- Forms the nose of a hand riveter: holds the nosepiece, houses the moving jaw case and sets where the case stops.
- Datum: the front face, on which the nosepiece's head seats.
- Nosepiece: M8 x 1, its thread ending 8 mm behind the datum. Its 6.6 mm tail reaches up to 14.4 mm behind.
- Jaw case: 17 mm across, narrowing to 14 mm at its front face, with a 7.4 mm mouth. It must stop 11.3 mm behind the datum and travels 11.1 mm rearward from there.
- Body: socket M22 x 1, 25.5 mm deep, starting 54 mm behind the datum. A 6 mm lock nut sits just ahead of it.
- Load: 9,000 N, pressing the sleeve into the body.
- Turned by hand to set the stop; wet and oily hands.
- 10,000 a year.

Everything here is round, so the sleeve is turned from free-cutting steel and chrome plated against rain and wear.

It is 77 mm long, which puts 23 mm into the body's socket. The 17.5 mm bore gives the jaw case 0.25 mm of air all round. It ends in a step 11.3 mm behind the front face, and the case lands there. Ahead of the step a 9 mm hole passes the nosepiece's tail, and the last 8 mm are threaded M8 x 1.

The weakest ring is the 20.5 mm neck where the outer thread runs out: 9,000 N over 89 mm² is about 100 MPa, in compression. A thinner-walled part would save little, so I leave it there.

A raised band 21 mm long takes a rolled knurl for the fingers. The front tapers to 15 mm, to reach closer to corners.

The part in FreeCAD (millimetres):

```python
"""Sleeve."""

import FreeCAD as App
import Part
from FreeCAD import Vector
from math import asin, cos, degrees, radians, sin, tan

HALF_LINK = 85
SPREAD = 77
EXTENDED = 29
FULCRUM_Y, LONG_ARM, SHORT_ARM, ARM_ANGLE = 25, 67.5, 14.5, 107.5
SLEEVE_THREAD = 22
NOSE_THREAD = 8
SLEEVE_FRONT, SLEEVE_D, SLEEVE_TIP_D, SLEEVE_TAPER = -127, 21, 15, 5.5
KNURL_D, KNURL_FROM, KNURL_TO, NECK_D, NECK_L = 21.5, 23, 44, 20.5, 2  # the lathe rolls a diamond knurl here; it is drawn plain
SLEEVE_L, SLEEVE_BORE, SLEEVE_WALL, JAW_ROOM_D = 77, 17.5, 8, 9
NOSE_HEAD = 4
NOSE_BASE = 12
CHAMFER = 0.7
MOUTH_D = 7.4
CONE = 12
JAW_TIP_R = 3


def sind(a): return sin(radians(a))


def cosd(a): return cos(radians(a))


def tand(a): return tan(radians(a))


def lever_angle(spread):
    return degrees(asin((HALF_LINK * sind(spread) - FULCRUM_Y) / LONG_ARM))


def drive_x(spread):
    return SHORT_ARM * cosd(lever_angle(spread) - ARM_ANGLE)


DRIVE_X = drive_x(SPREAD)
JAW_X = SLEEVE_FRONT - NOSE_HEAD + NOSE_BASE + DRIVE_X - drive_x(EXTENDED)
CASE_X = JAW_X + (MOUTH_D / 2 - JAW_TIP_R) / tand(CONE)
SLEEVE_STEP = CASE_X - DRIVE_X + drive_x(EXTENDED) - SLEEVE_FRONT  # the jaw case lands here at full extension


def turned(*points):
    """Revolves (radius, z) points about z."""
    outline = [Vector(r, 0, z) for r, z in points]
    face = Part.Face(Part.makePolygon(outline + outline[:1]))
    return face.revolve(Vector(0, 0, 0), Vector(0, 0, 1), 360)


def sleeve_outline():
    neck = KNURL_TO + NECK_L
    return [(SLEEVE_TIP_D / 2, 0), (SLEEVE_D / 2, SLEEVE_TAPER), (SLEEVE_D / 2, KNURL_FROM - 1), (KNURL_D / 2, KNURL_FROM), (KNURL_D / 2, KNURL_TO),
            (NECK_D / 2, KNURL_TO), (NECK_D / 2, neck), (SLEEVE_THREAD / 2, neck + CHAMFER), (SLEEVE_THREAD / 2, SLEEVE_L - CHAMFER), (SLEEVE_THREAD / 2 - CHAMFER, SLEEVE_L)]


result = turned(*sleeve_outline(), (SLEEVE_BORE / 2, SLEEVE_L), (SLEEVE_BORE / 2, SLEEVE_STEP), (JAW_ROOM_D / 2, SLEEVE_STEP),
                (JAW_ROOM_D / 2, SLEEVE_WALL), (NOSE_THREAD / 2, SLEEVE_WALL), (NOSE_THREAD / 2, 0))
Part.show(result)
```
